- One of two pins, 78 mm apart, that guide a sprung ultrasonic probe as it settles on concrete.
- Datum: top of the probe's holder, z = 0, on which the pin stands.
- An M6 screw runs through the pin and clamps it between the holder and a stop plate at z = 134.5.
- Guided by two 12 mm ball bushes, z = 42.5 to 72.5 and 103.5 to 133.5.
- Spring round the pin: 15.8 mm inside, 19.2 mm outside, 37 mm long as fitted, 14.5 mm when solid. Its upper end bears on a washer at z = 40 with a 13 mm hole.
- The probe may rise 12 mm, then needs a firm stop.
- Load: the pair takes 150 N sideways, 182 mm below the datum.
- Grit, splash water.
- 10 a year.

Ball bushes run on points, so the shank has to be hard and smooth. I turn it from 100Cr6, harden and grind it, and chrome it to 11.99 mm against rust.

A 6.6 mm bore lets the clamping screw through. The ring that is left has a section modulus of 153 mm³. With 75 N on each pin and 240 mm from the load to the lower bush's middle, the stress is 118 MPa, low for this steel.

The foot is a 20 mm collar, 3 mm high. It stands broadly on the holder and carries the spring, which is then exactly 37 mm long.

Above it, a 14.5 mm body guides the spring from inside and ends in a shoulder at z = 28. After 12 mm of travel the shoulder meets the washer, whose 13 mm hole it can't enter. The spring is then 25 mm long, well short of solid, so the stop is steel on steel and the coils are spared.

The part in build123d (millimetres):

```python
"""Array pin."""

from build123d import *

CLEAR = {3: 3.4, 4: 4.5, 5: 5.5, 6: 6.6, 8: 9, 10: 11}
LEAD_IN = 0.5
MODULE_Z = 159
END_T = 10
FLOATS = (28, 12, 28)
FINGER_GAP = 25  # ISO 13854: the least gap that doesn't crush a finger
SHELF_Z = MODULE_Z + END_T + FINGER_GAP
SHELF_H = 92
BALL_BUSH = (12, 21, 30)
SPRING_SEAT = (13, 24, 2.5)
PIN_BODY = 14.5
PIN_COLLAR = 20
PIN_COLLAR_H = 3
SPRING_L = 37
HOLDER_Z = SHELF_Z - SPRING_SEAT[2] - SPRING_L - PIN_COLLAR_H
PIN_TOP = SHELF_Z + SHELF_H - HOLDER_Z


def half_section(points):
    """Radius and height of a turned piece, as a sketch to revolve."""
    with BuildSketch(Plane.XZ) as section:
        Polygon(*points, align=None)
    return section.sketch


def guide_pin_outline(travel):
    """The shoulder under the shank meets the spring seat at the end of the travel."""
    collar, body, shank = PIN_COLLAR / 2, PIN_BODY / 2, BALL_BUSH[0] / 2 - 0.015  # chrome takes the shank to 11.99
    stop = PIN_COLLAR_H + SPRING_L - travel
    return [(collar, 0), (collar, PIN_COLLAR_H), (body, PIN_COLLAR_H), (body, stop), (shank, stop), (shank, PIN_TOP - 1), (shank - 1, PIN_TOP)]


travel = FLOATS[1]

r, c = CLEAR[6] / 2, LEAD_IN
with BuildPart() as pin:
    revolve(half_section([(r + c, 0), *guide_pin_outline(travel), (r + c, PIN_TOP), (r, PIN_TOP - c), (r, c)]), Axis.Z)

result = pin.part
```
